- Holds a drone's satellite receiver and compass clear of the power wiring.
- Lower end: bonded into a 4.1 mm hole, 11 mm deep, in a folding knuckle. The hole's floor is 5 mm above the fold's axis and 75 mm above the power board.
- Upper end: bonded into a 4.1 mm hole, 10 mm deep, in the receiver's seat. The receiver's underside is 5 mm above that hole's floor, and it is 15 mm tall.
- The compass needs at least 200 mm between power board and receiver, and no magnetic metal near it.
- Laid down, nothing may reach more than 190 mm from the fold's axis.
- Receiver and seat weigh 40 g; allow 3 g sideways.
- 1,500 a year.

Two limits bracket the length. The receiver stands 80 mm plus the rod above the power board, so the rod needs at least 120 mm. Laid down, the mast reaches the rod plus 25 mm, so it may have at most 165. I take 146 mm: 226 mm over the board and 171 mm from the fold.

Steel would disturb the compass. Phenolic laminate is non-magnetic, bonds well and comes as round rod, so the piece is only sawn to length. The 4 mm diameter leaves 0.1 mm for adhesive in both holes.

Bending is worst at the knuckle's mouth. 40 g at 3 g is 1.2 N, at about 148 mm, which gives 28 MPa on a section modulus of 6.3 mm³. The laminate carries that. The leads run outside, so the rod can stay solid.

The part in CadQuery (millimetres):

```python
"""Mast rod."""

import cadquery as cq

MAST_D = 4
MAST_L = 146

result = cq.Workplane("XY").circle(MAST_D / 2).extrude(MAST_L)
```
